This is the thumb side of a toy's radio handset. In mm: x right, y up from the foot, z toward the thumb from the joint with the rear case.

- Rear case: 110 long, head 55 wide, grip about 40. Its lip rises 1.2, its outside 1.05 in from the edge. Screws, 2.3 thick, come through it at (1.5, 4.8) and (±11.5, 103.6), up to z 4.6.
- Its half collar, 7.5 across to y 115 and 5.5 to y 119, lets out a 0.8 wire on x 0.
- Circuit board: upper face z 1.6, holes 2.1 across at (±17, 90.5), a 2.3 screw at (1.7, 95.3) up to z 7.6.
- Two 10 mm buttons at (±7.9, 87.6). Flanges 12.4 across, top at z 7.5, each with a slot 1.5 wide, 0.8 deep: downward on the right, upward on the left.
- A 0.2 film label on the grip.
- The 85 g handset falls 850 mm. 200,000 a year.

Buttons, board and antenna are held by this half, so the handset can be built face down in it. It is moulded in ABS, which stands falls well, with 2 mm side walls, and it draws straight off its rim.

The inside face lies at z 7.8. That leaves the button flanges 0.3 mm of play, and the holes are 10.4 mm for 10 mm buttons. A 1.2 mm key beside each hole enters the flange's slot, so a button can't turn or go in the wrong way up.

Bosses 4.8 mm thick take the screws in 1.75 mm pilots. One of them and two pillars stop at z 1.6 and carry the board; pins on the pillars enter its holes. The rim is stepped to take the rear lip with 0.1 mm to spare.

Outside, the face is 10.1 mm high. The head's panel is sunk 0.6 mm and cross-hatched 0.2 mm deep, with 1.5 mm of wall left, and 1.1 mm over the pilot of the board's screw. A raised bead runs beside the label and shields its edge from the thumb, except at the label's lower left corner. There the bead breaks off for about 4 mm and the film hangs 0.3 mm past its seat, so a finger can lift it. Before the mould is made, that corner of label and recess must be rounded to 3 mm instead of 0.5 mm, which leaves room for a bead 0.5 mm wide; the model still has the 0.5 mm corner and no bead there. Scallops at the side fit the fingers.

The model, in FreeCAD:

```python
"""Front case. Round head with a cross-hatched panel in a bezel and a ring round each button; grip with finger scallops, two curved lines and a raised sweep with a bead round the label."""

import math
import FreeCAD as App
import Part
from FreeCAD import Vector

DRAFT = 0.6
LONG_SCREW = 8
PILOT_D = 1.75
BOSS_D = 4.8
BOARD_T = 1.2
BOARD_PIN_D = 1.8
CASE_OUTLINE = [
    (19.2, 0, 8), (18.6, 64.8, 25), (33.5, 99.5, 20), (9.5, 110, 29), (-9.5, 110, 29), (-33.5, 99.5, 20), (-17.9, 63.2, 16),
    (-17.7, 53.5, 10), (-22, 45, 7), (-18.1, 36, 14), (-22.3, 25.5, 7), (-18.6, 16.5, 14), (-24.5, 0, 4.5)]
FRONT_DEPTH, FRONT_INSIDE, CASE_EDGE_R, CASE_WALL, RELIEF = 10.1, 7.8, 1.5, 2, 0.6
LIP_W = 0.95
LIP_H = 1.2
CHIN = [(-25, 71.5), (-8, 61.5), (-4, 67), (4, 67), (8, 61.5), (25, 71.5)]
PANEL = [(-8.5, 66.5, 0.8), (-4.7, 70, 1.5), (4.7, 70, 1.5), (8.5, 66.5, 0.8), (19.4, 80, 20), (18.4, 99, 10), (-18.4, 99, 10), (-19.4, 80, 20)]
BEZEL_W, BEZEL_H, HATCH_PITCH, HATCH_W, HATCH_DEPTH, HATCH_ANGLE = 1.3, 0.4, 1.7, 0.6, 0.2, -40
GRIP_LINES, GRIP_LINE_W = [[(-20, 63), (2, 56.4), (21, 46.6)], [(-20, 61), (3.5, 40.5), (21, 14.5)]], 0.7
SWOOSH = [(-16, 56.5, 0.4), (-15.5, 30, 30), (-21.8, 2, 1.5), (19, 2, 5), (11, 31, 70)]
LABEL = [(-11.2, 48.5, 0.5), (-8.6, 22, 36), (-21.4, 5, 0.5), (10.2, 2.8, 3), (9.2, 23.5, 38)]
LABEL_T, LABEL_BEAD_W, LABEL_BEAD_H = 0.2, 1, 0.3
COLLAR = [(7.5, 115), (5.5, 119)]  # diameter, top
BUTTON_X = 7.9
BUTTON_Y = 87.6
BUTTON_D = 10
BUTTON_RING_D, BUTTON_RING_H = 12.4, 0.4
BUTTON_FLANGE_D = 12.4
BUTTON_FLANGE_T = 1
BUTTON_KEY_W = 1.2
ANTENNA_D = 0.8
ANTENNA_EYE_R, ANTENNA_EYE_Y = 1.7, 95.3
CASE_SCREWS = [(1.5, 4.8), (-11.5, 103.6), (11.5, 103.6)]
TRANSMITTER_AT = (0, 84.5, ANTENNA_D / 2)
TRANSMITTER_PINS = [(-17, 6), (17, 6)]
SIDES = (1, -1)
UP = Vector(0, 0, 1)


def slope(degrees):
    return math.tan(math.radians(degrees))


def with_neighbours(corners):
    return zip(corners[-1:] + corners[:-1], corners, corners[1:] + corners[:1])


def outline_edges(corners):
    """The lines and arcs through corners (x, y) or (x, y, radius), in order."""
    bends = []
    for before, corner, after in with_neighbours(corners):
        point = Vector(*corner[:2])
        back = (Vector(*before[:2]) - point).normalize()
        ahead = (Vector(*after[:2]) - point).normalize()
        radius = corner[2] if len(corner) > 2 else 0
        half = back.getAngle(ahead) / 2
        reach = radius / math.tan(half)
        middle = point + (back + ahead).normalize() * (radius / math.sin(half) - radius)
        bends.append((point + back * reach, middle, point + ahead * reach, radius))
    edges = []
    for (start, middle, end, radius), following in zip(bends, bends[1:] + bends[:1]):
        if radius:
            edges.append(Part.Arc(start, middle, end).toShape())
        edges.append(Part.LineSegment(end, following[0]).toShape())
    return edges


def outline(corners):
    """A face through corners (x, y) or (x, y, radius)."""
    return Part.Face(Part.Wire(outline_edges(corners)))


def grown(corners, by):
    """The corners of a counterclockwise outline with its edge moved outward."""
    moved = []
    for before, (x, y, radius), after in with_neighbours(corners):
        a = Vector(x - before[0], y - before[1], 0).normalize()
        b = Vector(after[0] - x, after[1] - y, 0).normalize()
        shift = by / (1 + a.dot(b))
        convex = a.cross(b).z > 0
        moved.append((x + shift * (a.y + b.y), y - shift * (a.x + b.x), radius + by if convex else radius - by))
    return moved


def slab(face, z0, z1):
    """A face of the XY plane drawn from height z0 to z1."""
    return face.translated(UP * z0).extrude(UP * (z1 - z0))


def block(xs, ys, root, tip, draft=DRAFT):
    """A drafted block that has these sizes at its tip and widens toward its root, which is above."""
    more = (root - tip) * slope(draft)
    wedge = Part.makeWedge(
        xs[0] - more, -root, ys[0] - more, ys[0], xs[0],
        xs[1] + more, -tip, ys[1] + more, ys[1], xs[1])
    return wedge.rotated(Vector(0, 0, 0), Vector(1, 0, 0), -90)


def post(at, d, root, tip, draft=DRAFT):
    """A drafted boss or core pin that has this diameter at its tip."""
    base, way, height = Vector(at[0], at[1], root), Vector(0, 0, tip - root), abs(tip - root)
    if not draft:
        return Part.makeCylinder(d / 2, height, base, way)
    return Part.makeCone(d / 2 + height * slope(draft), d / 2, height, base, way)


def about(middle, size):
    return middle - size / 2, middle + size / 2


def case_body(depth, inset=0, edge_r=CASE_EDGE_R):
    """One half of the case from the parting at z = 0; with an inset, the room inside it."""
    corners = grown(CASE_OUTLINE, -inset)
    lean = math.radians(1)
    # centre of the edge rounding, measured outward from the parting line
    centre = -(edge_r + (depth - edge_r) * math.sin(lean)) / math.cos(lean)
    rounding = [(centre + edge_r * math.cos(a), depth - edge_r + edge_r * math.sin(a))
                for a in (lean, (lean + math.pi / 2) / 2, math.pi / 2)]
    faces = [outline(corners), outline(grown(corners, centre)).translated(UP * depth)]
    # the wall's section, drawn along each line and turned round each arc
    for edge in outline_edges(corners):
        first, last = edge.FirstParameter, edge.LastParameter
        start = edge.valueAt(first)
        outward = edge.tangentAt(first).cross(UP)
        points = [start + outward * x + UP * z for x, z in rounding]
        section = Part.Wire([Part.LineSegment(start, points[0]).toShape(), Part.Arc(*points).toShape()])
        if isinstance(edge.Curve, Part.Circle):
            wall = section.revolve(edge.Curve.Center, edge.Curve.Axis, math.degrees(last - first))
        else:
            wall = section.extrude(edge.valueAt(last) - start)
        faces.extend(wall.Faces)
    skin = Part.Compound(faces)
    skin.sewShape()
    return Part.makeSolid(skin.Shells[0])


def lip_ring(gap):
    return outline(grown(CASE_OUTLINE, LIP_W - CASE_WALL + gap))


def collar():
    """Half of the stepped collar from which the antenna comes."""
    root = max(y for _, y, _ in CASE_OUTLINE) - 0.8
    steps = []
    for d, top in COLLAR:
        step = Part.makeCylinder(d / 2, top - root, Vector(0, top, 0), Vector(0, -1, 0))
        steps.append(step.makeFillet(0.6, [e for e in step.Edges if e.CenterOfMass.y > top - 0.01]))
    return steps[0].fuse(steps[1]).common(Part.makeBox(20, 20, 10, Vector(-10, root - 1, 0)))


def antenna_way():
    """The antenna's groove through collar and lip."""
    d = ANTENNA_D + 0.25
    start, end = ANTENNA_EYE_Y + 8, COLLAR[1][1] + 1
    return Part.makeCylinder(d / 2, end - start, Vector(0, end, 0), Vector(0, -1, 0))


def grip_line(line):
    """A curved band through three points; its ends lie outside the case."""
    points = [Vector(x, y, 0) for x, y in line]
    centre = Part.Circle(*points).Center
    near, far = [[p + (p - centre).normalize() * by for p in points] for by in (-GRIP_LINE_W / 2, GRIP_LINE_W / 2)]
    return Part.Face(Part.Wire([
        Part.Arc(near[0], near[1], near[2]).toShape(),
        Part.LineSegment(near[2], far[2]).toShape(),
        Part.Arc(far[2], far[1], far[0]).toShape(),
        Part.LineSegment(far[0], near[0]).toShape()]))


def board_spots(spots):
    return [(TRANSMITTER_AT[0] + x, TRANSMITTER_AT[1] + y) for x, y in spots]


face_z, board_top = FRONT_DEPTH - RELIEF, TRANSMITTER_AT[2] + BOARD_T
buttons = [(side * BUTTON_X, BUTTON_Y) for side in SIDES]
eye, root = (ANTENNA_EYE_R, ANTENNA_EYE_Y), FRONT_INSIDE + 0.3

case = case_body(FRONT_DEPTH)
case = case.cut(slab(outline([*CHIN, (CHIN[-1][0], -5), (CHIN[0][0], -5)]), face_z, FRONT_DEPTH + 1))
case = case.fuse(slab(outline(grown(PANEL, BEZEL_W)), face_z, FRONT_DEPTH + BEZEL_H)).removeSplitter()
case = case.cut(slab(outline(PANEL), face_z, FRONT_DEPTH + 1))

# cross-hatching
floor = face_z - HATCH_DEPTH
bars = []
for angle in (HATCH_ANGLE, -HATCH_ANGLE):
    for i in range(25):
        bar = Part.makeBox(60, HATCH_W, FRONT_DEPTH - floor, Vector(-30, (i - 12) * HATCH_PITCH - HATCH_W / 2, floor))
        bars.append(bar.rotated(Vector(0, 0, 0), UP, angle).translated(Vector(0, BUTTON_Y, 0)))
hatch = bars[0].multiFuse(bars[1:]).removeSplitter()
hatch = hatch.common(slab(outline(grown(PANEL, -0.4)), floor, FRONT_DEPTH))
hatch = hatch.cut([post(at, BUTTON_RING_D + 0.4, floor, FRONT_DEPTH, 0) for at in buttons])
case = case.cut(hatch)

case = case.fuse([post(at, BUTTON_RING_D, face_z, face_z + BUTTON_RING_H, 0) for at in buttons]).removeSplitter()
case = case.cut([slab(grip_line(line), floor, floor + 1) for line in GRIP_LINES])

# raised sweep and the bead round the label
swoosh = slab(outline(SWOOSH), face_z, FRONT_DEPTH).common(
    slab(outline(grown(CASE_OUTLINE, -CASE_EDGE_R - 0.3)), face_z, FRONT_DEPTH))
case = case.fuse(swoosh).removeSplitter()
bead = slab(outline(grown(LABEL, 0.3 + LABEL_BEAD_W)), face_z, FRONT_DEPTH + LABEL_BEAD_H).common(
    slab(outline(grown(CASE_OUTLINE, -CASE_EDGE_R - 0.4)), face_z, FRONT_DEPTH + LABEL_BEAD_H))
case = case.fuse(bead).removeSplitter()
case = case.cut(slab(outline(grown(LABEL, 0.3)), face_z + LABEL_T, FRONT_DEPTH + 1))

case = case.fuse(collar()).removeSplitter()
for tool in (case_body(FRONT_INSIDE, CASE_WALL, 0.6), slab(lip_ring(0.1), 0, LIP_H + 0.2), antenna_way()):
    case = case.cut(tool)

inside = [post(at, BOSS_D, root, 0) for at in CASE_SCREWS] + [post(eye, BOSS_D, root, board_top)]
inside.append(block(about(CASE_SCREWS[0][0], 2.6), (1.5, CASE_SCREWS[0][1]), root, LIP_H + 0.4))
inside += [block(about(x, 3), (y + 1, y + 3.4), root, LIP_H + 0.4) for x, y in CASE_SCREWS[1:]]
for at in board_spots(TRANSMITTER_PINS):
    inside += [post(at, BOARD_PIN_D + 1.4, root, board_top), post(at, BOARD_PIN_D, board_top, TRANSMITTER_AT[2] - 0.2, 0)]
for side in SIDES:  # keys for the buttons
    inside.append(block(about(side * BUTTON_X, BUTTON_KEY_W), about(BUTTON_Y - side * (BUTTON_FLANGE_D / 2 + 0.1), 1.4), root, FRONT_INSIDE - BUTTON_FLANGE_T - 0.8, 0))
case = case.fuse(inside).removeSplitter()

case = case.cut([post(at, BUTTON_D + 0.4, FRONT_INSIDE - 0.1, FRONT_DEPTH + 1, 0) for at in buttons])
case = case.cut([post(at, PILOT_D, -1, FRONT_INSIDE - 0.2) for at in CASE_SCREWS] + [post(eye, PILOT_D, -1, LONG_SCREW + 0.2)])

result = case.removeSplitter()
Part.show(result)
```
